- In an automaton bird, this part passes the rise of one rod on to beak and tail.
- Datum: post axis at the bird's foot; x towards the tail, z up. Positions are at rest.
- Push rod: 1.5 mm, upright at x 1.5; it carries the part and rises 2.3 mm.
- Head rod: 1.5 mm, at x −1.5; it turns and must stay free.
- Beak wire: 1.5 mm, upright at x −15; it must be held at an adjustable height.
- Tail knob: 1.5 mm radius, 3.8 mm wide, centre at x 36.3, z −15.8. The tail's weight presses it up with about 0.01 N, and this part holds it down.
- Frame shelves leave z 1.5 to 16 free near the post; a web stands 5.2 mm to one side.
- Dry, indoors; 100 a year.

The load is tiny. What matters is reaching three places in one plane and adjusting two wires. A flat brass profile, 5 mm thick and cut by laser, does that; its upright holes are then drilled through the edge.

The bar over the post is 3.5 mm high, from z 9 to 12.5. Raised by 2.3 mm it reaches 14.8, which leaves 1.2 mm under the upper shelf. From there an arm a little over 3 mm deep slopes down to a flat finger over the tail's knob.

Push rod and beak wire fit 1.55 mm holes, each with an M1.6 set screw from the side. The 5 mm thickness leaves 1.7 mm of thread between hole and face. The head rod passes through a 1.7 mm hole. It turns freely there, and also keeps the lifter from swinging round on the push rod.

CAD program (build123d, mm):

```python
"""Red lifter. On top of the push rod: its finger holds the tail's knob down, and the beak wire slides in it to set the beak shut."""

import math
from build123d import *

BARREL_AT = (42, 88)
ROD_D = 1.5
ROD_HOLE = 1.6
ROD_AT = 1.5
NECK_AT = -15
LIFTER_Z = 9
LIFTER_H = 3.5
LIFTER_T = 5
TAIL_ARM = 12
KNOB_R = 1.5
LINKAGE_SCREW = (1.6, 2)
RED = dict(
    at=(0, 0, 280.5), facing=-45, head_r=11.5, head_turn=46, beak=8.5, tiers=13, feathers=20,
    rows=((-2.5, 38.5, -26.5, 30.5, 12.2), (4, 32.5, -28.7, 22.5, 14), (13, 25.5, -26, 12.5, 15.3),
          (21, 18, -19.5, 2.5, 15.8), (28.5, 10.5, -9.5, -7.5, 15.3), (36, 3, 6, -17, 13.8),
          (45, -6, 25, -23, 11.3), (53, -14, 42, -26.5, 8), (60, -23, 53.5, -30, 5.5)),
    shoulder=(-4, 12, 23), wing=(77, 28), wing_slope=52, wing_yaw=4,
    tail_pin=(49, -18.5), knob_z=-13.5, tail_slope=47, tail_root=13,
    quills=((66, 0, 3), (65, 2.5, 0.5), (62, 4.5, -3)), quill=(3.6, 1.3))
YELLOW = dict(
    at=(9, 55, 175), facing=0, head_r=10.3, head_turn=0, beak=5.5, tiers=10, feathers=18,
    rows=((-3.4, 37.5, -24.8, 31.5, 11.2), (2.5, 33, -26.5, 24, 13.2), (8, 28, -24.5, 14, 14.3),
          (13, 23.3, -18.5, 4.5, 14.3), (18, 19, -6, -4.5, 13.2), (23, 14.3, 8, -5, 10.5),
          (28, 9, 19, -3.5, 7.5), (32, 4, 26, -3, 5.2)),
    shoulder=(-12, 11, 21), wing=(51, 20), wing_slope=23, wing_yaw=5,
    tail_pin=(23, 5.5), knob_z=5.5, tail_slope=44, tail_root=10,
    quills=((39, 0, 7.5), (40, 3, 2.5), (39, 2, -3.5), (34, 4, -9)), quill=(2.6, 2.2))
BIRDS = {"Red": RED, "Yellow": YELLOW}


def polar(r, angle, about=(0, 0)):
    return about[0] + r * math.cos(math.radians(angle)), about[1] + r * math.sin(math.radians(angle))


def bearing(a, b):
    """The direction from point a to point b, in degrees."""
    return math.degrees(math.atan2(b[1] - a[1], b[0] - a[0]))


def swung(point, about, angle):
    return polar(math.dist(about, point), bearing(about, point) + angle, about)


SOLDER_GAP = 0.05
GREAT = (0.7, 105, 15, 0.3)
CAMS_AT = polar(GREAT[0] * (GREAT[1] + GREAT[2]) / 2, 215, BARREL_AT)
RIGHT_SHAFT = polar(38, 45, CAMS_AT)
SONG_R = 30
NOTE_LIFT = 1
SONG_NOSE = 0.5
TOUCH = 0.01
BEAK_NOSE_AT = 76
TOE_R = 3
HOOK_AT = (-10.5, 104)
CUT = Mode.SUBTRACT


def section(outline, bore=()):
    """Half the section of a turned piece, from points (diameter, z) or (diameter, z, radius of the arc to it)."""
    inside = [(d, z) for d, z in reversed(bore)] or [(0, outline[-1][1]), (0, outline[0][1])]
    points = [*outline, *inside]
    with BuildSketch(Plane.XZ) as half:
        with BuildLine():
            for a, b in zip(points, points[1:] + points[:1]):
                start, end = (a[0] / 2, a[1]), (b[0] / 2, b[1])
                if math.dist(start, end) > 1e-6:
                    RadiusArc(start, end, b[2]) if len(b) > 2 else Line(start, end)
        make_face()
    return half.sketch


def turned(outline, bore=0):
    with BuildPart() as part:
        revolve(section(outline, [(bore, outline[0][1]), (bore, outline[-1][1])] if bore else ()), Axis.Z)
    return part.part


def hole(at, along, d, depth, point=False):
    """The room that a drill leaves, from its mouth inward; point: with the cone of a twist drill."""
    return Plane(at, z_dir=along) * turned([(d, 0), (d, depth), *([(0, depth + 0.3 * d)] if point else [])])


UP = (0, 0, 1)
LIFTER_HOLES = ((NECK_AT, ROD_D + SOLDER_GAP), (-ROD_AT, ROD_HOLE + 0.1), (ROD_AT, ROD_D + SOLDER_GAP))


def linkage_thread(x, z):
    """Tapped right through; its set screw goes in from the bird's left."""
    return hole((x, LIFTER_T, z), (0, -1, 0), LINKAGE_SCREW[0], 2 * LIFTER_T)


def finger(r, angle, nose, length, root):
    """The root and the tip of a finger that rests on a cam of radius r."""
    return (*polar(r + nose + length, angle, CAMS_AT), root), (*polar(r + nose + TOUCH, angle, CAMS_AT), nose)


BEAK_FINGER = finger(SONG_R, BEAK_NOSE_AT, SONG_NOSE, 5.8, 2.4)


def note_swing():
    """How far a note turns a beak lever, which is to the right."""
    arm, centres, reach = math.dist(RIGHT_SHAFT, BEAK_FINGER[1][:2]), math.dist(RIGHT_SHAFT, CAMS_AT), SONG_R + SONG_NOSE + TOUCH
    rest, lifted = (math.acos((arm ** 2 + centres ** 2 - r ** 2) / (2 * arm * centres)) for r in (reach, reach + NOTE_LIFT))
    return math.degrees(lifted - rest)


NOTE_SWING = note_swing()
BEAK_TOE = (HOOK_AT[0], HOOK_AT[1] - ROD_D / 2 - TOUCH - TOE_R)
STROKE = swung(BEAK_TOE, RIGHT_SHAFT, -NOTE_SWING)[1] - BEAK_TOE[1] - 0.01
ROD_LIFT = {"Red": STROKE, "Yellow": 0}
name = "Red"

bird = BIRDS[name]
x, z, top = bird["tail_pin"][0] - TAIL_ARM, bird["knob_z"] + KNOB_R + TOUCH - ROD_LIFT[name], LIFTER_Z + LIFTER_H
with BuildPart() as lifter:
    with BuildSketch(Plane.XZ):
        Polygon((NECK_AT - 2.5, LIFTER_Z), (4, LIFTER_Z), (x - 4.2, z), (x + 3, z), (x + 3, z + 3), (x - 3, z + 3), (5, top), (NECK_AT - 2.5, top), align=None)
    extrude(amount=LIFTER_T / 2, both=True)
    add([hole((at, 0, LIFTER_Z), UP, d, LIFTER_H) for at, d in LIFTER_HOLES], mode=CUT)
    add([linkage_thread(at, LIFTER_Z + LIFTER_H / 2) for at in (NECK_AT, ROD_AT)], mode=CUT)

result = lifter.part
```
